- Four push keys in a row on the control panel of an outdoor machine. They must work with wet fingers and keep hose jets out.
- Datum: underside of the panel, at the middle of the row.
- Panel: 4 mm thick, with four openings of 7 × 10 mm at a pitch of 11 mm along the row.
- Circuit board: its top is 7 mm below the datum. One tact switch, 5 mm high, stands under the middle of each opening.
- The keys must not hold a switch down when nobody presses.
- Room on the board: 54 × 21 mm.
- Sun, rain, 5 to 40 °C.
- 40,000 a year, two to a machine.

Four separate keys would need four seals. One EPDM mat with the keys moulded on needs a single bonded rim, and the rubber itself is the return spring.

The mat is 48 × 17 mm and bonded under the panel all round, outside the openings. Its side walls, about 1.6 mm thick, stand on the board and hold the rim up against the panel. Between them the roof is only 0.85 mm thick, so each key can sink without dragging its neighbour.

The keys have about 0.3 mm of air all round in their openings and stand 0.5 mm above the panel, where a finger finds them. Under each one a 3.5 mm stud ends 0.2 mm above its switch. That gap keeps the switch free at rest.

The shape has no undercut, so it presses in a plain two-part mould.

The model, in OpenSCAD:

```openscad
/*
Key strip. Four keys on a mat whose rim is bonded under the panel all round, and stands on the board round the tact switches.

The brief's datum lies at (46, 0, 248) here; X runs along the row, Z up.
*/

$fn = 96;

WALL = 4;  // thickness of the panel
DRAFT = 1;

PANEL_TOP = 252;
PANEL_X = 46;
KEY_PITCH = 11;
KEYS = 4;
SWITCH_HIGH = 5;
PANEL_SEAT = 241;
KEY_X = [for (k = [0 : KEYS - 1]) PANEL_X + (k - (KEYS - 1) / 2) * KEY_PITCH];

mat = [KEY_X[0] - 7.5, KEY_X[KEYS - 1] + 7.5, -8.5, 8.5];
mat_radius = 3;
ceiling = PANEL_TOP - WALL;

// An upright pin, d across at height tip, that widens upward to height root.
module pin(d, root, tip, draft = DRAFT) {
    translate([0, 0, tip])
        cylinder(h = root - tip, r1 = d / 2, r2 = d / 2 + (root - tip) * tan(draft));
}

// The oblong [x0, x1, y0, y1] at height root, moved outward by grow, narrowing upward to height tip.
module drafted(oblong, radius, root, tip, grow = 0, draft = DRAFT) {
    r = radius + grow;
    hull()
        for (x = [oblong[0] + radius, oblong[1] - radius],
             y = [oblong[2] + radius, oblong[3] - radius])
            translate([x, y, root])
                cylinder(h = tip - root, r1 = r, r2 = r - (tip - root) * tan(draft));
}

module key(x) {
    drafted([x - 3.5, x + 3.5, -5, 5], 1, ceiling - 0.5, PANEL_TOP + 0.5, -0.25, 2);
}

union() {
    difference() {
        drafted(mat, mat_radius, PANEL_SEAT, ceiling);
        drafted(mat, mat_radius, PANEL_SEAT - 1, ceiling - 0.85, -1.6);
    }
    for (x = KEY_X) {
        key(x);
        translate([x, 0, 0])
            pin(3.5, ceiling, PANEL_SEAT + SWITCH_HIGH + 0.2, 3);
    }
}
```
